- Job: carry a robot's arm on the output of its reducer, up through a fixed belt pulley, and end the arm's swing.
- Datum: the reducer's output face. 0° points along the arm.
- Reducer: output Ø45, eight M3 threads on Ø34 from 22.5°, only 4.5 deep. Its still housing ends 3 below the output face. In the middle the input shaft, Ø18, spins and stands 1 above that face; inside it a still Ø12 liner for the lines reaches 5.5 above the face with its bush. The hub must touch none of these.
- Link: sits at 58.5 in a Ø50 seat, six M4 screws on Ø41 at 45°, 90°, 135°, 225°, 270° and 315°, Ø4 dowel at 180°.
- Surroundings that stand still: a Ø74 chamber up to 13 high, then a bore of Ø51.5 or more up to 54.
- Stops: two pins with Ø11 sleeves, 31.2 from the axis at ±66.4°, in the chamber. The swing ends at ±92°.
- Four thin lines come up the middle through a Ø17 bush and leave toward the arm, side by side, 9 mm wide.
- Torque 28 N m. Yearly need 150.

The arm has to be reached through a Ø51.5 hole, so the hub is a Ø49.96 pillar, turned from 6061-T6 bar. A 2 mm skirt centres it on the reducer's output.

The reducer's screws go in from the top through wells 37.5 mm deep. That leaves 21 mm under their heads, so standard 25 mm screws enter the threads by 4 mm and clamp before they bottom at 4.5.

For the stops, a lug 12 mm wide and 11 mm high grows out to 36 mm on the side away from the arm. At 28 N m it meets a pin with 970 N. That is 4 mm from its root, where it causes about 15 MPa.

The lines rise in a Ø17 bore, which widens to Ø24 near the top, and leave by a slot 10.5 wide and 7 deep. The slot takes the 0° place, where the link has no screw.

The part in CadQuery (millimetres):

```python
"""Shoulder hub. It is bolted straight onto the reducer's output."""

import math
import cadquery as cq

R_GEAR = dict(od=74, flange=7, pcd=64, n=8, body=54, depth=26, length=52.5, bore=14, shaft=18, out=45, out_pcd=34, out_m=3, end=27, end_pcd=20.5)
GEAR_OUT = 19
R_SEAT_Z = 665
HALF_STEP = 22.5
R_STOP_R = 31.2
R_LUG_R = 36
R_LUG_W = 12
R_LUG_Z = 685
R_LUG_H = 11
HUB_D, HUB_BORE, HUB_PCD, HUB_TOP, HUB_SCREW_Z, HUB_WELL = 50, 17, 41, 742.5, 705, (24, 730)
HUB_TURNS, HOSE_SLOT, HOSE_SLOT_H = (45, 90, 135, 225, 270, 315), 10.5, 7
PLAY = 0.04
TIGHT = 0.02
PITCH = {2: 0.4, 3: 0.5, 4: 0.7, 5: 0.8, 6: 1}
CLEAR = {2: 2.4, 3: 3.4, 4: 4.5, 5: 5.5, 6: 6.6}
SPOT = {3: 6.5, 4: 8, 5: 10, 6: 11}


def polar(r, turn):
    return r * math.cos(math.radians(turn)), r * math.sin(math.radians(turn))


def bolt_circle(d, count, start=0):
    return [polar(d / 2, start + 360 * k / count) for k in range(count)]


def turned(points):
    """A turned piece, from the (radius, height) points of its half section."""
    return cq.Workplane("XZ").polyline(points).close().revolve(360, (0, 0, 0), (0, 1, 0))


def hole_shape(*corners):
    """A blind hole below its mouth, from corners (diameter, height)."""
    return turned([(0, 0)] + [(d / 2, z) for d, z in corners]).val()


def drill_point(d, depth):
    return (d, -depth), (0, -depth - d / 2 * math.tan(math.radians(20)))


def reamed(d, depth, fit=-TIGHT):
    return hole_shape((d + fit, 0), (d + fit, -depth), (d - 0.2, -depth), *drill_point(d - 0.2, depth + 0.6))


def tapped(m, depth):
    core = m - PITCH[m]
    return hole_shape((m, 0), (m, -depth), (core, -depth), *drill_point(core, depth + 2 * PITCH[m]))


HUB_Z = R_SEAT_Z + GEAR_OUT
HUB_OUTPUT_SCREWS = bolt_circle(R_GEAR["out_pcd"], 8, HALF_STEP)
HUB_SCREWS, HUB_DOWEL = [polar(HUB_PCD / 2, turn) for turn in HUB_TURNS], [(-HUB_PCD / 2, 0)]

out, outside, well, bore = (R_GEAR["out"] + PLAY) / 2, (HUB_D - PLAY) / 2, HUB_WELL[0] / 2, HUB_BORE / 2
floor, top = HUB_WELL[1] - HUB_Z, HUB_TOP - HUB_Z

lug_plane = cq.Workplane("XY", origin=(0, 0, R_LUG_Z - HUB_Z))
lug = (
    lug_plane.circle(HUB_D / 2 + 0.2)
    .extrude(R_LUG_H)
    .union(lug_plane.center(-(R_LUG_R + 1) / 2, 0).rect(R_LUG_R + 1, R_LUG_W).extrude(R_LUG_H))
    .edges("|Z")
    .filter(lambda e: -R_STOP_R < e.Center().x < 0)
    .fillet(3.2)
    .intersect(lug_plane.circle(R_LUG_R).circle(well).extrude(R_LUG_H))
)

hub = turned([
    (10, 0.3), (10.3, 0),
    (out, 0),
    (out, -1.6), (out + 0.4, -2),
    (outside - 0.4, -2), (outside, -1.6),
    (outside, top - 0.4), (outside - 0.4, top),
    (well + 0.5, top), (well, top - 0.5),
    (well, floor),
    (bore + 0.5, floor), (bore, floor - 0.5),
    (bore, 2.5), (bore + 0.5, 2),
    (10, 2),
])

screw_hole = tapped(4, 11)
dowel_hole = reamed(4, 6.5)
part = (
    hub.union(lug)
    .faces(">Z")
    .workplane(origin=(0, 0, top))
    .pushPoints(HUB_OUTPUT_SCREWS)
    .cboreHole(CLEAR[3], SPOT[3], HUB_TOP - HUB_SCREW_Z)
    .faces(">Z")
    .workplane(origin=(0, 0, top))
    .pushPoints(HUB_SCREWS)
    .cutEach(lambda loc: screw_hole.moved(loc), True)
    .faces(">Z")
    .workplane(origin=(0, 0, top))
    .pushPoints(HUB_DOWEL)
    .cutEach(lambda loc: dowel_hole.moved(loc), True)
)

# the lines' way into the link
hose_slot = cq.Workplane("XY", origin=(0, 0, top - HOSE_SLOT_H)).box(HUB_D, HOSE_SLOT, HOSE_SLOT_H, centered=(False, True, False))

result = part.cut(hose_slot)
```
